- This part covers a hot-air outlet in the rear panel of an electrical cabinet. It keeps fingers out and lets air through.
- Outlet: 540 wide, 440 high. Datum: its centre, on the panel's outer face.
- The panel has pilot holes of 3.3, for 4.2 tapping screws, at 297 to each side, at heights 0 and ±210.
- Outlets repeat every 584 in height; panel screws limit the width to 700.
- Air: 0.73 m³/s, measured cold, leaving at up to about 100 °C.
- A 12 mm test finger and a 12.5 mm ball must not pass.
- It should block as little of the outlet as it can.
- Quantity: 180 a year.

Slots 10 wide stop both the finger and the ball, and their 40 length keeps the area open. Twelve columns by 33 rows, with 3 mm webs, make 396 slots and 0.158 m² of free area, or 67% of the outlet. Warmed air then leaves at about 5.5 m/s.

With that many equal openings, turret punching with one slot tool suits better than cutting each outline. The sheet is 304 stainless, 1 mm thick, and stays bare, so there is no coating to chip from the slot edges in hot air.

The blank is 616 × 530. It laps the panel by 38 at the sides and 45 above and below, and leaves 54 between neighbouring screens. Six 4.5 mm holes take the tapping screws. The corners are cropped by 6, which removes the sharp points.

The model, in CadQuery:

```python
"""Exhaust screen."""

import cadquery as cq

CLEAR = {3: 3.4, 4: 4.5, 5: 5.5, 6: 6.6, 8: 9, 10: 11, 12: 13.5}
MESH_T = 1
SCREEN_W = 616
SCREEN_H = 530
SCREEN_CORNER = 6
SLOT_L, SLOT_W, SLOT_WEB = 40, 10, 3
SCREEN_SCREWS = [(x, y) for y in (-210, 0, 210) for x in (-297, 297)]

screen = (
    cq.Workplane("XY")
    .rect(SCREEN_W, SCREEN_H)
    .rarray(SLOT_L + SLOT_WEB, SLOT_W + SLOT_WEB, 12, 33)
    .rect(SLOT_L, SLOT_W)
    .pushPoints(SCREEN_SCREWS)
    .circle(CLEAR[4] / 2)
    .extrude(MESH_T)
    .edges("|Z")
    .edges("<X or >X")
    .chamfer(SCREEN_CORNER)
)

result = screen
```
